- **Task:** holds a battery holder down on a toy car's circuit board. A pupil fits it once, without tools.
- **Holder (datum: the middle of its flat ABS underside):** 57 × 31 mm. Each end has a window through the floor under a contact, starting 24.8 mm from the datum along the length. These windows should stay open; two 2.5 mm holes halfway along may be covered.
- **Board:** flat, lacquered, with no parts or solder joints under the holder.
- **Height:** up to 3 mm may be added under the holder.
- **Load:** 0.45 N of cells, and about 10 N upward when a child prises a cell out.
- **Surroundings:** dry, 10 to 35 °C.
- **Volume:** 20,000 a year.

Both faces are flat and the pupil has no tools for this step, so double-sided foam tape does the whole job. The foam takes up small unevenness in the moulded floor.

The pad is 46 mm long. It ends 23 mm from the middle, 1.8 mm short of the windows. At 28 mm wide it stays 1.5 mm inside the holder's edges. That leaves about 1,290 mm², and a 10 N pull spread evenly is only 0.008 MPa. Prising at one end loads the edge harder, so peeling is to be tested at this size.

These gaps are there because the pad is placed by hand. A pupil can easily be 1 mm out, which with a pad of 49 × 30 mm would cover 0.7 mm of a window or bare 0.5 mm of sticky border. At 46 × 28 mm, the same slip still leaves 0.8 mm to the windows and 0.5 mm to the sides.

The tape is 1 mm thick, well inside the height allowed. A steel-rule die cuts the outline, with corners rounded 1 mm so that they are less easily lifted.

CAD program (CadQuery, mm):

```python
"""Adhesive pad, its length along y. z = 0 lies on the board; the holder's underside, the brief's datum, is at z = PAD_T."""

import cadquery as cq

PAD_W, PAD_L, PAD_T, PAD_CORNER = 28, 46, 1, 1  # placed by hand: 1.5 inside the holder's sides, 1.8 short of its windows

result = (
    cq.Workplane("XY")
    .rect(PAD_W, PAD_L)
    .extrude(PAD_T)
    .edges("|Z")
    .fillet(PAD_CORNER)
)
```
